On a clamp for layers of paving stones, two feet rest on the stones and set how deep the jaws grip. Each foot sits on a sliding arm, and this part guides the arm on the frame.

Requirements, measured from the mouth that faces the foot:

- The arm is a 45 x 45 mm square tube with 12.5 mm cross holes every 30 mm. It slides by hand, even with sand about.
- A spring plunger with a 12 mm pin locks it, 34 mm behind the mouth, from the side away from the frame. The plunger's boss is 30 mm in diameter.
- Fully out, the arm's tail is still 115 mm inside, and the foot stands 315 mm ahead of the mouth with 1.3 kN upward on it.
- The frame offers a flat steel pad, 130 mm long and 40 mm high.
- 600 a year.

A straight sliding fit on a square arm calls for square tube: 50 x 50 x 2 mm leaves a 46 mm bore, so the arm has 0.5 mm on each side. That is loose enough for sand and needs no machining, provided that the tube is ordered drawn, with no seam inside: the inner seam of a welded tube can stand higher than 0.5 mm and would jam the arm. S355 welds to the frame's pad.

The length is 140 mm. It covers the 115 mm of arm that remain inside at full reach, where the foot's 1.3 kN makes a tail force of 1.3 x 315 / 115 = 3.6 kN. It also overhangs the 130 mm pad by 5 mm at each end, which leaves room for the end welds.

One 12.5 mm hole, 34 mm from the mouth, lets the plunger's pin through. It pierces the outer wall only; the wall on the pad stays whole. The flat face around it takes the 30 mm boss. The tube is sawn, then drilled in a jig.

CAD program (build123d, mm):

```python
"""Foot holder."""

from math import radians, sin, tan
from build123d import *

HOLDER = (50, 50, 2, 4)
HOLDER_X, HOLDER_L = -235, 140
FOOT_PLUNGER_X = -201
SETTING_HOLE = 12.5


def closed(spots):
    """A face from (start, middle, end) arcs, or plain corners, joined by straight lines."""
    edges = []
    for (a, m, b), (following, _, _) in zip(spots, spots[1:] + spots[:1]):
        if m is not None:
            edges.append(Edge.make_three_point_arc(a, m, b))
        if (following - b).length > 1e-6:
            edges.append(Edge.make_line(b, following))
    face = Face(Wire(edges))
    return face if face.normal_at().Z > 0 else -face


def corner(before, here, after, r):
    """The arc of radius r that rounds a corner."""
    if not r:
        return here, None, here
    u, v = (before - here).normalized(), (after - here).normalized()
    half = radians(u.get_angle(v)) / 2
    return here + u * (r / tan(half)), here + (u + v).normalized() * (r / sin(half) - r), here + v * (r / tan(half))


def outline(*corners):
    """A face through corners (x, y) or (x, y, radius)."""
    at = [Vector(*c[:2]) for c in corners]
    return closed([corner(at[k - 1], at[k], at[(k + 1) % len(at)], c[2] if len(c) > 2 else 0) for k, c in enumerate(corners)])


def symmetric(*half):
    """An outline from its right half."""
    return outline(*half, *[(-c[0], *c[1:]) for c in reversed(half) if c[0]])


def oblong(w, h, r=0):
    return symmetric((w / 2, -h / 2, r), (w / 2, h / 2, r))


def hollow(w, h, wall, r):
    """The section of a rectangular tube."""
    return Face(oblong(w, h, r).outer_wire(), [oblong(w - 2 * wall, h - 2 * wall, r - wall).outer_wire()])


def on(plane, *spots):
    """Places on a plane, for holes."""
    return Locations(*[plane.location * Pos(*s) for s in spots or [(0, 0)]])


with BuildPart() as part:
    extrude(Plane.YZ * hollow(*HOLDER), HOLDER_L)
    with on(Plane.XY.offset(HOLDER[1] / 2), (FOOT_PLUNGER_X - HOLDER_X, 0)):
        Hole(SETTING_HOLE / 2, 10)

result = part.part
```
